- Function: pass cutting torque from an arbor to a face mill. Two keys sit opposite each other, but one may take it all: 14.7 kN sideways, 27 mm from the axis, 3 mm in front of the cutter face.
- Pocket in the arbor: 16 mm wide, open at the cutter face, with a round end 16.5 mm behind it. The floor is 19 mm from the axis, with 0.5 mm corner radii. Play across the width: about 0.01 mm.
- Cutter slot: for a 14 mm key, 8 mm deep from the face.
- Retention: an M6 socket screw (head 10 x 6 mm), radial, 9 mm behind the face.
- Nothing may stand out beyond the arbor's 73 mm diameter.
- Exposed to chips and coolant; replaceable.
- 3,000 a year.

The force acts outside the pocket and tries to tilt the key, so its flanks bear on narrow bands. I estimate 1,000 MPa or more there, still to be tested. That calls for a hard skin on a tough core: 16MnCr5, milled from bar, case-hardened to 56 HRC, with ground flanks.

The back part is 15.99 mm wide for the close fit. Its round end stops 0.1 mm short of the pocket's, so the flanks locate it. The front narrows to 14 mm through a 2.6 mm radius and stands 6 mm out, clear of the slot's bottom. Its section of 14 x 16.5 mm sees 14.7 kN / 231 mm² = 64 MPa in shear.

At 16.5 mm tall, the key stays inside the arbor's diameter. A 0.8 mm chamfer round the back clears the pocket's corner radius. The counterbore, 11 mm across and 7 mm deep, sinks the screw head and leaves about 1.9 mm of wall at the round end.

The part in FreeCAD (millimetres):

```python
"""Drive key. Lies on its back, with y = 0 level with the cutter face."""

from math import asin, cos, sin, sqrt

import FreeCAD as App
import Part
from FreeCAD import Vector

EDGE = 0.5  # broken edges
POCKET_W = 16
POCKET_Z = 8.5
KEY_W, KEY_Z, KEY_T, TENON_W, TENON_L = POCKET_W - 0.01, POCKET_Z - 0.1, 16.5, 14, 6
KEY_BACK_CHAMFER = 0.8  # clears the pocket's corner radius, which is left unground
BLEND_R, BLEND_START = 2.6, -0.3
BLEND_END = BLEND_START + sqrt(BLEND_R**2 - (BLEND_R - (KEY_W - TENON_W) / 2) ** 2)
KEY_SCREW_Z = 9
KEY_HOLE_D, KEY_CBORE_D, KEY_CBORE_L = 6.6, 11, 7


def rim(piece, d, z):
    """The circular edge of diameter d at height z."""
    circles = [e for e in piece.Edges if isinstance(e.Curve, Part.Circle)]
    return [e for e in circles if abs(2 * e.Curve.Radius - d) < 1e-3 and abs(e.Curve.Center.z - z) < 1e-3]


# The blends are hollow and run tangent into the tenon's sides
half_angle = asin((BLEND_END - BLEND_START) / BLEND_R) / 2
blend_x = TENON_W / 2 + BLEND_R * (1 - cos(half_angle))
blend_y = BLEND_START + BLEND_R * sin(half_angle)

tenon_right = Vector(TENON_W / 2, -TENON_L, 0)
tenon_left = Vector(-TENON_W / 2, -TENON_L, 0)
start_right = Vector(TENON_W / 2, BLEND_START, 0)
start_left = Vector(-TENON_W / 2, BLEND_START, 0)
end_right = Vector(KEY_W / 2, BLEND_END, 0)
end_left = Vector(-KEY_W / 2, BLEND_END, 0)
top_right = Vector(KEY_W / 2, KEY_Z, 0)
top_left = Vector(-KEY_W / 2, KEY_Z, 0)

profile = [
    Part.LineSegment(tenon_left, tenon_right),
    Part.LineSegment(tenon_right, start_right),
    Part.Arc(start_right, Vector(blend_x, blend_y, 0), end_right),
    Part.LineSegment(end_right, top_right),
    Part.Arc(top_right, Vector(0, KEY_Z + KEY_W / 2, 0), top_left),
    Part.LineSegment(top_left, end_left),
    Part.Arc(end_left, Vector(-blend_x, blend_y, 0), start_left),
    Part.LineSegment(start_left, tenon_left),
]
key = Part.Face(Part.Wire([c.toShape() for c in profile])).extrude(Vector(0, 0, KEY_T))
key = key.makeChamfer(EDGE, [e for e in key.Edges if abs(e.CenterOfMass.z - KEY_T) < 1e-3])
key = key.makeChamfer(KEY_BACK_CHAMFER, [e for e in key.Edges if abs(e.CenterOfMass.z) < 1e-3])

hole = Part.makeCylinder(KEY_HOLE_D / 2, KEY_T + 2, Vector(0, KEY_SCREW_Z, -1))
cbore = Part.makeCylinder(KEY_CBORE_D / 2, KEY_CBORE_L + 1, Vector(0, KEY_SCREW_Z, KEY_T - KEY_CBORE_L))
key = key.cut(hole).cut(cbore)
key = key.makeFillet(EDGE, rim(key, KEY_CBORE_D, KEY_T - KEY_CBORE_L))

result = key
Part.show(result)
```
